- Closes the underside of an air-switched magnetic gripper. Its outer face touches the steel blanks, and magnets act through it.
- Datum: underside of the housing's 100 mm square flange; depths run down from there.
- The housing's spigot is threaded M95 x 1.5 and ends at 12.7. A 92 x 2 O-ring sits in a 92.9 mm groove centred at 3.05.
- A sliding magnet unit, 84.4 mm outside, lands with its rim at 13. Its magnets, 78 mm across, reach 14.75 and must stay 0.2 mm off the cap. Its hub, 25 mm across, reaches 14.85 and backs the floor from 0.1 mm away.
- Every millimetre between magnets and blank costs pull.
- 4 bar inside, also with no blank outside; 3,800 N down on the landing place.
- Chips, oil mist and sliding blanks. Workshops must be able to remove it.
- Yearly need: 400.

Magnets must act through this part, so it has to be non-magnetic, and blanks slide on it. Stainless steel 316, turned and passivated, does both.

The floor is a compromise between pull and pressure. At 2.05 mm, 4 bar over the 81 mm well gives 0.75 x 0.4 x 40.5²/2.05² = 117 MPa at its rim, against a yield of about 200. At 1.5 mm it would be 219 MPa. An R2 corner eases that rim.

The magnet unit lands on a step 1.95 mm above the floor, which leaves the 0.2 mm gap. Step and floor are cut in one chucking, so the distance between them holds to 0.02 mm.

Above the thread, a 96 mm mouth squeezes the O-ring by 22%, and a 20° lead-in keeps its edge from cutting the ring. Four blind 4 mm holes in the thick rim take a pin driver without piercing the chamber.

The model, in FreeCAD:

```python
"""Screw cap; origin in the middle of the gripping face, z up towards the housing. The brief's datum is at z = CAP_H."""

import math
import FreeCAD as App
import Part
from FreeCAD import Vector

LEAD_IN = 20  # degrees, wherever a seal enters
M95 = (95, 1.5, 93.5)  # ISO 261 fine thread between cap and housing
CAP_D = 100
CAP_H = 17
CAP_R = 1  # round the gripping face
FLOOR = 2.05  # bears the full pressure with no work under it, at about half its yield stress
WELL_D, WELL_R = 81, 2  # the magnets sink into it; its large corner eases the floor's rim
STEP_Z = 4  # the magnet carrier lands here
RELIEF_D, RELIEF_W, RELIEF_R = 95.4, 2.5, 1.2  # thread relief
MOUTH_D, MOUTH_DEPTH = 96, 4.6  # pilots the thread, and the O-ring seals in it
MOUTH_LEAD = 1.5  # opens wider than the O-ring
THREAD_TOP = CAP_H - MOUTH_DEPTH - (MOUTH_D - M95[0]) / 2
PIN_HOLES, PIN_PCD, PIN_D, PIN_DEPTH = 4, 88, 4, 2.5  # in the thick rim of the gripping face, for a pin driver
LEAD = math.tan(math.radians(LEAD_IN))


def line(*points):
    """A run of straight edges through these (x, z) points."""
    return Part.makePolygon([Vector(x, 0, z) for x, z in points])


def arc(x, z, radius, start, end):
    """An arc about (x, z) between two angles in radians."""
    return Part.Arc(*[Vector(x + radius * math.cos(a), 0, z + radius * math.sin(a))
                      for a in (start, (start + end) / 2, end)]).toShape()


rim, mouth, thread, relief = CAP_D / 2, MOUTH_D / 2, M95[0] / 2, RELIEF_D / 2
well = WELL_D / 2 - WELL_R  # centre of the well's corner
well_end = -math.asin((FLOOR + WELL_R - STEP_Z) / WELL_R)  # the step cuts the corner off just short of upright

section = Part.Wire([
    line((well, FLOOR), (0, FLOOR), (0, 0), (rim - CAP_R, 0)),
    arc(rim - CAP_R, CAP_R, CAP_R, -math.pi / 2, 0),
    line((rim, CAP_R), (rim, CAP_H),
         (mouth + MOUTH_LEAD * LEAD, CAP_H), (mouth, CAP_H - MOUTH_LEAD), (mouth, CAP_H - MOUTH_DEPTH),  # seal face
         (thread, THREAD_TOP), (thread, STEP_Z + RELIEF_W),  # thread
         (relief, STEP_Z + RELIEF_W), (relief, STEP_Z + RELIEF_R)),
    arc(relief - RELIEF_R, STEP_Z + RELIEF_R, RELIEF_R, 0, -math.pi / 2),
    line((relief - RELIEF_R, STEP_Z), (well + WELL_R * math.cos(well_end), STEP_Z)),  # step
    arc(well, FLOOR + WELL_R, WELL_R, well_end, -math.pi / 2),  # well
])
cap = Part.Face(section).revolve(Vector(0, 0, 0), Vector(0, 0, 1), 360)

for i in range(PIN_HOLES):
    angle = 2 * math.pi * i / PIN_HOLES
    centre = Vector(PIN_PCD / 2 * math.cos(angle), PIN_PCD / 2 * math.sin(angle), 0)
    cap = cap.cut(Part.makeCylinder(PIN_D / 2, PIN_DEPTH, centre))

result = cap
Part.show(result)
```
